People lift a wet pool robot by this grip, with one hand and up to 20 kg. It is made of two equal halves, joined for good. Datum: the grip's middle and its seam; v is the distance from the handle's pivot axis.

- Two arms enter the ends with tenons centred at v 193. At x ±183 these are 35.5 mm along v and 25.5 mm thick, and they taper to 34.9 × 24.9 mm at their tips at x ±158. Their long edges are rounded to about 6.5 mm, and they have 8 mm peg holes in both faces at x ±170.
- Two foam floats, 46 × 46 × 47.5 mm long, with their long edges rounded to 12 mm, lie inside from x ±110 outward, centred at v 202. They may not shift.
- All other room inside must fill with water and drain.
- The arms stand just beyond x ±183.
- Sun, pool water and wet hands; 30,000 halves a year.

The hand and the floats want opposite things, so the grip changes along its length. At the middle the closed section is 31 mm deep and 34 mm thick, which a hand can close round. Toward the ends it swells to 60 × 54 mm for the floats and tenons.

With 200 N at the middle and 340 mm between the pegs, the bending moment is 17 N m. Reckoned as a hollow ellipse with a 2.5 mm wall, the waist sees about 11 MPa. A 2.5 mm vent hole at the middle may treble that locally, so the grip needs a proof load. ASA stands the sun.

Each half has pegs that enter the tenons, so the arms are locked once the seam is welded. Ribs on both sides of each float keep it in place. A dowel at one side of the middle and a hole at the other let one moulding serve as both halves. Small notches along the seam let air out and water through. With only the middle vent to drain them, about 40 ml of water would stand in each hollow between the waist and a float when the robot is lifted, and more under the floats; with no vent over the tenons, about 10 ml of air would stay above each under water. So 4 mm notches go through the inner side (low v) at x ±105 and ±155, near the lowest points of the hollows and the float rooms, and through both sides at x ±169, for the rooms round the tenons. The grip is deep there and the bending small: at x ±105 the wall sees about 1.3 MPa, or 4 MPa if a notch trebles it.

CAD program (CadQuery, mm):

```python
"""Grip half."""

import math
import cadquery as cq

THIN = 2.5
CORE_DRAFT = 0.7
ARM_L = 193
TENON_W, TENON_H, TENON_X, PEG_X, PEG_D = 26, 36, 158, 170, 8
GRIP_END, VENT_X, DOWEL_X, DOWEL_V = 183, (150, 169), 46, 226
GRIP_ROWS = [(0, 212, 243, 17, 12, 13), (23, 212, 243, 17, 12, 13), (46, 210, 242, 17, 12, 13), (69, 201, 240, 19, 12, 14), (92, 182, 238, 24, 13, 16),
             (115, 175, 235, 26, 13, 16), (138, 171, 232, 27, 13, 15), (161, 167, 228, 27, 13, 14), (184, 163, 223, 27, 13, 13)]
GRIP_FLOAT_X = 110
DRAIN_X, DRAIN_D = (105, 155), 4  # near the lowest points of the hollows beside the waist and of the float rooms
X, Y, Z = cq.Vector(1, 0, 0), cq.Vector(0, 1, 0), cq.Vector(0, 0, 1)
BOTH = (1, -1)


def tan(degrees):
    return math.tan(math.radians(degrees))


def rod(at, way, d, length, draft=0.0):
    """A round boss or core pin, d across at its root, that narrows along its way by the draft."""
    if draft:
        return cq.Solid.makeCone(d / 2, d / 2 - length * tan(draft), length, cq.Vector(at), way)
    return cq.Solid.makeCylinder(d / 2, length, cq.Vector(at), way)


def pilot(at, way, d, depth):
    """A round peg that narrows along its way, d across half way down."""
    return rod(at, way, d + depth * tan(CORE_DRAFT), depth, CORE_DRAFT)


def pad(at, way, w, h, length, draft):
    """A rectangular block or rib that narrows along its way; w lies along X."""
    return cq.Workplane(cq.Plane(at, X, way)).rect(w, h).extrude(length, taper=draft)


def grip_body(inset, floor=0.0):
    """Half of the grip, with its seam on Z = 0."""
    rows = [(-x, *rest) for x, *rest in GRIP_ROWS[:0:-1]] + GRIP_ROWS
    sections = []
    for k, (x, low, high, thick, low_r, high_r) in enumerate(rows):
        before, after = rows[max(k - 1, 0)], rows[min(k + 1, len(rows) - 1)]
        low += inset * math.hypot(1, (after[1] - before[1]) / (after[0] - before[0]))
        high, thick, lean = high - inset, thick - inset, tan(2.5)
        points = [
            cq.Vector(x, low + floor * lean, floor),
            cq.Vector(x, high - floor * lean, floor),
            cq.Vector(x, high - thick * lean, thick),
            cq.Vector(x, low + thick * lean, thick),
        ]
        section = cq.Wire.makePolygon(points, close=True)
        for corner, r in ((points[3], low_r), (points[2], high_r)):
            vertex = min(section.Vertices(), key=lambda v: (v.Center() - corner).Length)
            section = section.fillet2D(r - inset, [vertex])
        sections.append(section)
    body = cq.Workplane(obj=cq.Solid.makeLoft(sections))
    return body.intersect(pad((0, 200, -2), Z, 2 * (GRIP_END - inset), 140, 40, 2))


def grip_notches():
    """Openings in the seam: for the arms' tenons, and the vents and drains that let air and water through."""
    notches = []
    half, deep = TENON_H / 2 - 0.15, TENON_W / 2 - 0.15
    for s in BOTH:
        notch = (
            cq.Workplane("YZ", origin=(s * (TENON_X - 0.1), 0, 0))
            .polyline([(ARM_L - half - 0.25, -1), (ARM_L + half + 0.25, -1), (ARM_L + half, deep), (ARM_L - half, deep)])
            .close()
            .extrude(s * 70)
            .edges("|X").edges(">Z")
            .fillet(6.5)
        )
        notches += [notch, rod((s * VENT_X[0], 226, 0), Y, THIN, 62), rod((s * VENT_X[1], 180, 0), -Y, DRAIN_D, 60), rod((s * VENT_X[1], 220, 0), Y, DRAIN_D, 68)]
        notches += [rod((s * x, 200, 0), -Y, DRAIN_D, 80) for x in DRAIN_X]
    return notches + [rod((0, 170, 0), Y, THIN, 115)]


inside = cq.Workplane(obj=rod((-DOWEL_X, DOWEL_V, 0), Z, 6, 30, -CORE_DRAFT))
for s in BOTH:
    inside = inside.union(pad((s * (TENON_X + 2), 200, 30), -Z, 2.4, 100, 30, CORE_DRAFT))
    inside = inside.union(pad((s * (GRIP_FLOAT_X - 1), 200, 30), -Z, 2, 100, 18, CORE_DRAFT))

grip = (
    grip_body(0)
    .edges()
    .filter(lambda e: abs(e.Center().x) > GRIP_END - 2 and e.Center().z > 0.5)
    .fillet(2)
    .cut(grip_body(THIN, -1).cut(inside))
)
for notch in grip_notches():
    grip = grip.cut(notch)
for s in BOTH:  # pegs in the tenons
    peg = pilot((s * PEG_X, ARM_L, GRIP_ROWS[-1][3] - 1), -Z, PEG_D + 0.12, GRIP_ROWS[-1][3] + 3.4 - TENON_W / 2)
    grip = grip.union(peg.rotate(cq.Vector(s * PEG_X, ARM_L, 0), cq.Vector(s * PEG_X, ARM_L, 1), 45))
    grip = grip.cut(rod((s * PEG_X, ARM_L, TENON_W / 2 - 4.4), Z, 4.2, 15, CORE_DRAFT))
grip = grip.union(rod((DOWEL_X, DOWEL_V, -3), Z, 2.9, 19, -CORE_DRAFT))  # a dowel and its hole locate the halves
grip = grip.cut(rod((-DOWEL_X, DOWEL_V, 0), Z, 3.1, 14, CORE_DRAFT))

result = grip
```
